When a blotting module is lowered into its tank, this contact slides onto a bare wire on the tank's wall and carries current from it.

Datum: the M3 screw's axis on the clamped face; mm.
- Clamped there against a flat metal arm 6 wide, which ends 3.5 below the axis.
- The tank's wall lies 18.5 below the axis. The wire runs across it, 17.9 behind the clamped face and normally 1.5 proud of the wall, at most 2.5.
- The wire arrives from behind and must slide under without catching.
- Room across: 3.7 to one side of the axis, open on the other.
- Contact force 5 to 10 N, at every seating.
- Up to 0.39 A; splashes of buffer and rinsing water.
- Yearly need: 12,000.

I need a soft spring in little room, so the strip runs down from the screw, turns 70 degrees and reaches back under the module to a rounded crown. It is 301 spring steel, 0.5 x 6 mm, blanked and formed on a multi-slide with 2 mm inside radii, four thicknesses.

The crown is 17.5 mm behind the clamped face, over the wire. With that reach and about 10 mm of free upright leg, EI = 193,000 x 6 x 0.5³ / 12 = 12,060 N mm² gives about 2.5 N/mm.

The shape is drawn pressed level with the wall. Free, its crown stands 1 mm lower, so a 1.5 mm wire bends it 2.5 mm. That makes 6 N and 6.2 x 17.3 / 0.25 = 430 MPa. A wire 2.5 mm proud gives 9 N and about 600 MPa, still elastic in hard strip.

Behind the crown the last 6 mm turn up at 35 degrees, so that the wire slides under.

CAD program (FreeCAD, mm):

```python
"""Clip. Spring contact for the wire on the tank's wall, drawn pressed level with that wall; the origin is its screw hole, on the clamped face."""

import math

import FreeCAD as App
import Part
from FreeCAD import Vector

M3_CLEAR = 3.4
ARM_W = 6
TAIL = 3.5
SHEET_R = 0.5
CLIP_T, CLIP_R, CLIP_LEGS, CLIP_BENDS = 0.5, 2, (14, 16, 6), (70, 55)


def direction(angle):
    """Unit vector in the YZ plane, angle in degrees from +Y towards +Z."""
    a = math.radians(angle)
    return Vector(0, math.cos(a), math.sin(a))


def sheet_side(y, radius):
    """One side of the bent sheet: its edges, first point and last point."""
    start = Vector(-ARM_W / 2, y, TAIL)
    heading = -90
    end = start + direction(heading) * CLIP_LEGS[0]
    edges = [Part.LineSegment(start, end).toShape()]
    for angle, length in zip(CLIP_BENDS, CLIP_LEGS[1:]):
        centre = end + direction(heading + 90) * radius
        middle = centre + direction(heading + angle / 2 - 90) * radius
        heading += angle
        bend_end = centre + direction(heading - 90) * radius
        edges.append(Part.Arc(end, middle, bend_end).toShape())
        end = bend_end + direction(heading) * length
        edges.append(Part.LineSegment(bend_end, end).toShape())
    return edges, start, end


outer, outer_start, outer_end = sheet_side(0, CLIP_R + CLIP_T)
inner, inner_start, inner_end = sheet_side(CLIP_T, CLIP_R)
tip = Part.LineSegment(outer_end, inner_end).toShape()
tail = Part.LineSegment(inner_start, outer_start).toShape()
profile = Part.Wire(outer + [tip] + inner[::-1] + [tail])
clip = Part.Face(profile).extrude(Vector(ARM_W, 0, 0))

corners = [e for e in clip.Edges if abs(e.Length - CLIP_T) < 0.01]
clip = clip.makeFillet(SHEET_R, corners)
clip = clip.cut(Part.makeCylinder(M3_CLEAR / 2, 1, Vector(0, 0, 0), Vector(0, 1, 0)))

result = clip
Part.show(result)
```
